- It closes the underside of a welded pedestal between two 4 mm steel side walls, so that the pedestal resists twisting.
- Datum: platen top z = 0; x = 0 at the foot's middle pair of bolt holes.
- Side walls: inner faces at y = ±67 mm.
- Their edge, which this part follows: upright at x = -130 from z = 19 to 82, then rising outward at 18° to x = -690, z = 264. The corner is rounded to 30 mm.
- Foot: top face at z = 19. Top plate: underside at z = 271.
- Twist from the robot's arms: about 340 N m about x.
- Yearly need: 400.

Two parallel walls twist easily; closed into a box, they don't. Where the gusset meets the column, the box is about 190 × 138 mm, so 340 N m makes only 340,000 / (2 × 26,000 × 4) = 1.6 MPa of shear. Stress therefore doesn't set the thickness. I use 4 mm S235, like the walls, so that both sides of the long welds heat alike.

One laser-cut strip, 134 mm wide, covers both the column and the gusset with a single 72° bend. That saves a cross weld at the corner. The strip lies about 3 mm inside the walls' edges, which leaves a land for a fillet weld. Its inner bend radius is therefore 33 mm, around the same centre as the walls' 30 mm.

The lower end stands on the foot. The upper end stops 10 mm short of the gusset's tip, with about 3.5 mm left under the top plate.

The model, in FreeCAD:

```python
"""Pedestal web."""

import math
import FreeCAD as App
import Part
from FreeCAD import Vector

FOOT_T = 19
PEDESTAL_W = 142
PEDESTAL_T = 4
WELD_LAND = 3
COLUMN_X = (-130, 135)
GUSSET_TIP = -690
GUSSET_ROOT = 82
GUSSET_ANGLE = 18
GUSSET_R = 30

GUSSET_SLOPE = math.tan(math.radians(GUSSET_ANGLE))
INSIDE = PEDESTAL_W / 2 - PEDESTAL_T

x, tip = COLUMN_X[0] + WELD_LAND, GUSSET_TIP + 10
root = GUSSET_ROOT + WELD_LAND * (1 - GUSSET_SLOPE)

# The bend's two radii share a centre
bend_angle = 90 - GUSSET_ANGLE
inner_r = GUSSET_R + WELD_LAND
outer_r = inner_r + PEDESTAL_T
centre = Vector(x - inner_r, -INSIDE, root - inner_r * math.tan(math.radians(bend_angle / 2)))


def direction(angle):
    """The unit vector in x, z at an angle from +x."""
    a = math.radians(angle)
    return Vector(math.cos(a), 0, math.sin(a))


def bend(radius):
    """The start, middle and end of the bend, from the slope to the upright."""
    return [centre + direction(angle) * radius for angle in (bend_angle, bend_angle / 2, 0)]


near, far = bend(inner_r), bend(outer_r)
near_tip = Vector(tip, -INSIDE, root + (x - tip) * GUSSET_SLOPE)
far_tip = near_tip + direction(bend_angle) * PEDESTAL_T
near_foot = Vector(x, -INSIDE, FOOT_T)
far_foot = Vector(x + PEDESTAL_T, -INSIDE, FOOT_T)

section = Part.Wire([
    Part.LineSegment(near_tip, near[0]).toShape(),
    Part.Arc(*near).toShape(),
    Part.LineSegment(near[2], near_foot).toShape(),
    Part.LineSegment(near_foot, far_foot).toShape(),
    Part.LineSegment(far_foot, far[2]).toShape(),
    Part.Arc(*far[::-1]).toShape(),
    Part.LineSegment(far[0], far_tip).toShape(),
    Part.LineSegment(far_tip, near_tip).toShape(),
])
web = Part.Face(section).extrude(Vector(0, 2 * INSIDE, 0))

result = web
Part.show(result)
```
